The palm cover closes the palm side of a prosthetic hand, 150 a year, and takes up to 94 N from a gripped object; it is used indoors. From the wrist face (x to the fingers, y to the thumb, z out of the back), it meets the back shell at z -2.2 on a plane tilted 3 degrees and fixes to M2.5 threads in the chassis underside at z -3, at (36, -12), (62.5, 28) and (71, -20), while a 1.5 mm rubber pad goes on the palm at x 55 to 68.5, y -14 to 16. It must leave access to eight finger screws with 5.6 mm heads, through holes that 6.6 mm rubber plugs close. Each finger has one screw 16.5 mm behind its knuckle and 5.5 mm toward the thumb, and one 25 mm behind and 5.5 mm the other way, with their heads 16.8 mm under the knuckle (18.7 on the middle finger). The knuckles lie at (86, 26.2, 14), (89.5, 4.7, 16), (88.5, -16.5, 14.5) and (83, -37, 10.5); their fingers, screws included, are rolled -1, 1.5, 4 and 9 degrees about x, and the last two are fanned 3.5 and 6 degrees away from the thumb. The cover must also give the thumb room to swing about an axis through (41, 10.5, -22) turned 12 degrees from x toward the little finger, with its 9.9 mm radius gear 16 mm behind that point, and hold the thumb's 2 mm lead.

The cover is a curved half shell with a deep hollow for the thumb. I print it in PA12 powder, which needs no draft and lets bosses and a cable clip grow inside.

The wall is 1.8 mm, save round the thumb's gear: there the cone in the heel is 1.4 mm thick, and its rim, cut away for the gear, only 1 mm, which the powder still prints. On the side toward the thumb, though, the rim thins further above the gear's axis, to nothing at 4.6 mm. That sliver won't print whole and could break off into the gear, so it must be trimmed back to 2 mm above the axis, where the rim is still 0.8 mm thick. Three 7.5 mm bosses run from the wall to the chassis, and each screw clamps 3.5 mm of nylon, with its head sunk in a 5.2 mm hole. The edge stops 0.1 mm short of the back shell's plane, so that the chassis and not the seam sets the height.

The rubber pad gets a flat seat 2 mm thick at z -11.2, because the skin around it is curved. Eight 6.2 mm holes lead to the finger screws, so a finger comes off while the cover stays on.

The heel is hollowed for the thumb's swing, with openings for its carrier, its gear case and the gear, which has 0.4 mm of room at its rim. A clip 3.5 mm long holds the lead at the edge of the carrier's opening.

CAD program (CadQuery, mm):

```python
"""Palm cover."""

import math
import cadquery as cq

FINGERS = {
    "index": ((86, 26.2, 14), 0, -1),
    "middle": ((89.5, 4.7, 16), 0, 1.5),
    "ring": ((88.5, -16.5, 14.5), -3.5, 4),
    "little": ((83, -37, 10.5), -6, 9),
}
KNUCKLES = {
    name: cq.Location(at) * cq.Location((0, 0, 0), (1, 0, 0), roll) * cq.Location((0, 0, 0), (0, 0, 1), fan)
    for name, (at, fan, roll) in FINGERS.items()
}
BLOCK_SCREWS = [(-16.5, 5.5), (-25, -5.5)]
WHEEL_W = 5
CASE_REAR = -15
CASE_LOW = 6.8
PLUG_HEAD = 0.8
WHEEL_RIM = 9.9
SWING_AT, SWING_YAW = (41, 10.5, -22), -12
SWING = cq.Location(SWING_AT, (0, 0, 1), SWING_YAW)
SWING_WHEEL = -16
CARRIER_REAR = SWING_WHEEL + WHEEL_W / 2
BRACKET_REAR = SWING_WHEEL - 7
LEAD_D = 2
CLIP_L = 3.5
PALM_CLIP = SWING * cq.Location((9.6, -4.3, 9.3), (0, 1, 0), -90)
DECK_LOW = -3
PALM_SCREWS = [(36, -12), (62.5, 28), (71, -20)]
BLOCK_SCREW_SEAT = {"index": -16.8, "middle": -18.7, "ring": -16.8, "little": -16.8}  # head's height
ACCESS_D = 6.2
WALL = 1.8
HAND_ROWS = [
    (0, -25.3, 25.3, -25.3, 25.3, 2, 2, 0, 0, 0, 0),
    (4, -30, 27, -25.6, 25.3, 2.2, 2.1, 0, 0, 0, 0),
    (10, -39, 33.8, -27.5, 27, 2.8, 2.7, 2, 0, 0, -0.08),
    (17, -41, 35.8, -31.5, 30.5, 3, 3, 4, 0, 0, -0.2),
    (28, -42, 36.5, -32.5, 33.5, 3, 3, 6, 0.01, 0, -0.24),
    (42, -43.5, 37, -22, 34.5, 3, 3.8, 8, 0.03, 0.2, -0.12),
    (56, -46.5, 37.5, -11.5, 33, 3, 5.4, 9, 0.04, 1.3, 0.02),
    (70, -49, 38, -10.5, 30, 3.2, 5.4, 10, 0.05, 3, 0.02),
    (84, -51.3, 38.5, -10.5, 27, 3.4, 4.5, 11, 0.06, 4, 0),
    (93, -51, 38, -10.5, 25.3, 3.4, 4.5, 11, 0.06, 4, 0),
    (102, -47, 35.5, -10.5, 23, 3.4, 4.5, 11, 0.06, 4, 0),
]
NOSE = [(-3, 25), (4, 14), (7.6, 8), (9.2, 1), (8.3, -5), (4.5, -9), (-2, -10.8), (-6.4, -14), (-7.6, -19), (-11, -25), (-20, -31)]  # about each knuckle
NOSE_INSIDE = [(-5.2, 25), (2.4, 13), (5.9, 7.2), (7.3, 0.8), (6.6, -4.2), (3.7, -7.3), (-2.6, -9), (-7.9, -13), (-9.4, -18.5), (-12.4, -23.8), (-23, -31)]
BROW_R = 1.5
SEAM_Z, SEAM_TILT = -2.2, 3
PAD_Z = -11.2
PAD_X = (55, 68.5)
PAD_Y = (-14, 16)


def ring(row, count):
    """One section of a skin."""
    x, y0, y1, z0, z1, full, full_below, mid, slope, ridge, heel = row
    points = []
    for k in range(count):
        angle = math.radians(360 * k / count - 90)
        c, s = math.cos(angle), math.sin(angle)
        n, high = (full, z1 - mid) if s > 0 else (full_below, mid - z0)
        r = (abs(c) ** n + abs(s) ** n) ** (-1 / n)
        y, z = (y0 + y1) / 2 + (y1 - y0) / 2 * r * c, mid + high * r * s
        if s > 0:
            crests = [at[1] + (x - at[0]) * math.radians(fan) - 13 * math.radians(roll) for at, fan, roll in FINGERS.values()]
            z += (r * s) ** 2 * (slope * (y - (y0 + y1) / 2) + ridge * sum(math.exp(-(((y - crest) / 7) ** 2)) for crest in crests))
        else:
            z += (r * s) ** 2 * heel * (y - (y0 + y1) / 2)
        points.append(cq.Vector(x, y, z))
    return cq.Wire.assembleEdges([cq.Edge.makeSpline(points, periodic=True, parameters=list(range(count + 1)))])


def skin(rows, inset=0, past=0, count=20, steps=14):
    """A smooth solid through the rows, inset under their surface and drawn on past both ends."""
    slope = lambda k, i: (rows[min(k + 1, len(rows) - 1)][i] - rows[max(k - 1, 0)][i]) / (rows[min(k + 1, len(rows) - 1)][0] - rows[max(k - 1, 0)][0])
    rows = [(r[0] + past * ((k == len(rows) - 1) - (k == 0)), *(r[i] + inset * math.hypot(1, slope(k, i)) * (1 if i % 2 else -1) for i in range(1, 5)), *r[5:]) for k, r in enumerate(rows)]
    spans = [math.hypot(b[0] - a[0], max(abs(v - u) for u, v in zip(a[1:5], b[1:5]))) for a, b in zip(rows, rows[1:])]
    rates = [[(v - u) / h for u, v in zip(a, b)] for a, b, h in zip(rows, rows[1:], spans)]
    tangents = [rates[0], *([2 * p * q / (p + q) if p * q > 0 else 0 for p, q in zip(a, b)] for a, b in zip(rates, rates[1:])), rates[-1]]
    sections = []
    for i in range(steps + 1):
        s, k = i * sum(spans) / steps, 0
        while k < len(spans) - 1 and s > spans[k]:
            s, k = s - spans[k], k + 1
        t, h = s / spans[k], spans[k]
        row = [(1 + 2 * t) * (1 - t) ** 2 * a + t * (1 - t) ** 2 * h * p + t * t * (3 - 2 * t) * b + t * t * (t - 1) * h * q for a, b, p, q in zip(rows[k], rows[k + 1], tangents[k], tangents[k + 1])]
        sections.append(ring(row, count))
    return cq.Workplane(obj=cq.Solid.makeLoft(sections))


def nose(profile):
    """All that lies behind the shell's front, which follows the row of knuckles."""
    spots = [at for at, *_ in FINGERS.values()]
    sections = []
    for x, y, z in [(78, 47, 11), *spots, (72, -58, 6)]:
        points = [cq.Vector(x + u, y, z + v) for u, v in profile]
        back = [points[-1], cq.Vector(40, y, -60), cq.Vector(-5, y, -60), cq.Vector(-5, y, 50), cq.Vector(70, y, 50), points[0]]
        sections.append(cq.Wire.assembleEdges([cq.Edge.makeSpline(points), *[cq.Edge.makeLine(a, b) for a, b in zip(back, back[1:])]]))
    return cq.Workplane(obj=cq.Solid.makeLoft(sections))


def thumb_recess(grow):
    """The room in the heel of the palm where the thumb swings."""
    room = (
        cq.Workplane("YZ", origin=(-26 - grow, 0, 0))
        .polyline([(-16 - grow, -40), (50, -40), (50, 10 + grow), (14 - grow / 2, 10 + grow), (8 - grow / 2, 4.5 + grow), (-10.8 - grow, 4.5 + grow)])
        .close()
        .extrude(56 + grow)
        .edges("|X")
        .edges(cq.selectors.NearestToPointSelector((2 - grow / 2, -10.8 - grow, 4.5 + grow)))
        .fillet(3.5 + grow)
    )
    hub = (
        cq.Workplane("XZ")
        .polyline([(-30, 0), (-30, -23.5 + grow), (-15.5, -11.3 + grow), (-13.4, -11.3 + grow), (-13.4, 0)])
        .close()
        .revolve(360, (0, 0, 0), (1, 0, 0))
    )
    return room.cut(hub).val().moved(SWING)


def hand_solid(inset=0):
    hand = skin(HAND_ROWS, inset, past=inset / 2, count=64, steps=22).intersect(nose(NOSE_INSIDE if inset else NOSE))
    if not inset:
        hand = hand.edges().sort(lambda e: e.Length())[-1].fillet(BROW_R)
    return hand.cut(thumb_recess(inset))


def pad(z, height):
    return (
        cq.Workplane(origin=(PAD_X[0], PAD_Y[0], z))
        .box(PAD_X[1] - PAD_X[0], PAD_Y[1] - PAD_Y[0], height, centered=False)
        .edges("|Z")
        .fillet(5)
    )


SEAM = cq.Location((0, 0, SEAM_Z), (1, 0, 0), SEAM_TILT)

below_seam = cq.Workplane(origin=(-10, -70, -60)).box(130, 130, 59.9, centered=False)
cover = hand_solid().cut(hand_solid(WALL)).intersect(cq.Workplane(obj=below_seam.val().moved(SEAM)))
cover = cover.union(pad(PAD_Z, 2)).cut(pad(PAD_Z - 6, 6))

# round bosses that end inside the wall, with clearance holes and room for the heads
bosses = cq.Workplane(origin=(0, 0, -40)).pushPoints(PALM_SCREWS).circle(7.5 / 2).extrude(DECK_LOW + 40)
seats = cq.Workplane(origin=(0, 0, DECK_LOW - 3.5)).pushPoints(PALM_SCREWS)
cover = (
    cover.union(bosses.intersect(hand_solid(WALL / 2)))
    .cut(seats.circle(2.8 / 2).extrude(4))
    .cut(seats.circle(5.2 / 2).extrude(-35))
)

# passes the carrier
carrier_room = (
    cq.Workplane(origin=(CARRIER_REAR - 0.4, -6.5, -30))
    .box(11.5 - CARRIER_REAR + 0.4, 22.5, 46, centered=False)
    .edges("|Z")
    .fillet(1)
)
bracket_room = cq.Workplane(origin=(BRACKET_REAR - 0.4, -17, CASE_LOW - 0.3)).box(
    -3 - BRACKET_REAR + 0.4, PLUG_HEAD + 0.4 - CASE_REAR + 17, 16 - CASE_LOW + 0.3, centered=False
)
# passes the wheel
wheel_room = (
    cq.Workplane("YZ", origin=(SWING_WHEEL - 3, 0, 0))
    .center(0, 6)
    .slot2D(12 + 2 * (WHEEL_RIM + 0.4), 2 * (WHEEL_RIM + 0.4), 90)
    .extrude(CARRIER_REAR + 1 - SWING_WHEEL + 3)
)
for room in (carrier_room, bracket_room, wheel_room):
    cover = cover.cut(room.val().moved(SWING))

# two lips that grip the thumb motor's lead
lips = (
    cq.Workplane(origin=(-CLIP_L / 2, -2.1, -3))
    .box(CLIP_L, 4.2, 4.5, centered=False)
    .faces(">Z")
    .edges("|X")
    .fillet(1)
)
lead = cq.Workplane("YZ", origin=(-CLIP_L / 2, 0, 0)).circle(LEAD_D / 2).extrude(CLIP_L)
gap = cq.Workplane(origin=(-CLIP_L / 2, -0.5, 0)).box(CLIP_L, 1, 2, centered=False)
cover = (
    cover.union(cq.Workplane(obj=lips.val().moved(PALM_CLIP)))
    .cut(lead.val().moved(PALM_CLIP))
    .cut(gap.val().moved(PALM_CLIP))
)

for name, knuckle in KNUCKLES.items():
    for x, y in BLOCK_SCREWS:
        access = cq.Workplane(origin=(x, y, BLOCK_SCREW_SEAT[name])).circle(ACCESS_D / 2).extrude(-14)
        cover = cover.cut(access.val().moved(knuckle))  # a finger comes off while the cover stays on

result = cover
```
